One sheet of a stator tooth for a ten-pole servo motor. Twelve teeth, 30° each, are wound singly and then closed into a ring. Sizes are from the motor's axis, x along the tooth.

- Stack 18 mm long; each pole brings 73 µWb, alternating at up to 417 Hz.
- Rotor: 20.8 mm across at the magnets. A 21 mm part of it must pass through at assembly.
- Coil: 104 turns of 0.2 mm wire, over a 0.13 mm liner.
- Housing: 36.00 mm bore, shrunk on hot, wanting 0.06 mm of interference.
- End caps: two 0.95 mm pegs at x = 16.55, y = ±1.1.
- Neighbouring teeth must locate each other when the ring closes, before their outer seams are welded.
- 12.96 million sheets a year.

Nearly 13 million sheets call for a progressive die. The strip is 0.5 mm M400-50A coated with bonding varnish, so 36 blanks leave the die as one 18 mm stack and nobody handles a single sheet.

The tooth is 2.9 mm wide: 73 µWb over 2.9 × 18 mm is 1.4 T. The yoke, 2.6 mm thick behind the tooth, carries half of that flux. Between them, from x = 11.6 to 15.4, lies a window of 8.2 mm² on each side for 3.3 mm² of copper, wire coating and liner.

The bore of 21.6 mm leaves 0.4 mm of air at the magnets and 0.3 mm for the 21 mm part. The shoe is 4.7 mm wide, with 1.06 mm to the next between their rounded corners. The outside is 36.06 mm, for the shrink fit.

A tongue of 0.4 mm radius on one flank enters a groove of 0.42 mm on the next tooth. The two 1 mm pilot holes of the die also take the cap's pegs.

The part in build123d (millimetres):

```python
"""Lamination."""

import math
from build123d import *

STATOR_BORE = 36
TEETH = 12
TOOTH_ANGLE = 360 / TEETH
SHEET_T = 0.5
STATOR_SHRINK = 0.06  # the housing goes on at 150 C; 90 K over the room it still grips by 0.02 and holds 15 N m
STATOR_D = STATOR_BORE + STATOR_SHRINK
GAP_D = 21.6
TOOTH_W = 2.9
SHOE_W = 4.7
SHOE_BACK = 11.6  # the winding window, along the tooth from the axis
YOKE_FACE = 15.4
TONGUE_CIRCLE = 17
TONGUE_R = 0.4
SHEET_R = 0.25
PEGS = [(16.55, y) for y in (-1.1, 1.1)]
PEG_HOLE = 1


def polar(radius, angle, z=0):
    return (radius * math.cos(math.radians(angle)), radius * math.sin(math.radians(angle)), z)


def slope(angle):
    return math.tan(math.radians(angle))


half = TOOTH_ANGLE / 2
with BuildPart() as sheet:
    with BuildSketch() as tooth:
        side = [(GAP_D / 2 - 1, SHOE_W / 2), (SHOE_BACK, SHOE_W / 2), (SHOE_BACK, TOOTH_W / 2), (YOKE_FACE, TOOTH_W / 2), (YOKE_FACE, YOKE_FACE * slope(half)),
                polar(STATOR_D, half)[:2]]
        Polygon(*[(x, -y) for x, y in side], *side[::-1], align=None)
        Circle(STATOR_D / 2, mode=Mode.INTERSECT)
        Circle(GAP_D / 2, mode=Mode.SUBTRACT)
        fillet([v for v in tooth.vertices() if abs(v.Y) > 1], SHEET_R)
        with Locations(polar(TONGUE_CIRCLE, half)):
            Circle(TONGUE_R)
        with Locations(polar(TONGUE_CIRCLE, -half)):
            Circle(TONGUE_R + 0.02, mode=Mode.SUBTRACT)
        with Locations(*PEGS):  # the die's pilots; they take the end cap's pegs
            Circle(PEG_HOLE / 2, mode=Mode.SUBTRACT)
    extrude(amount=SHEET_T)

result = sheet.part
```
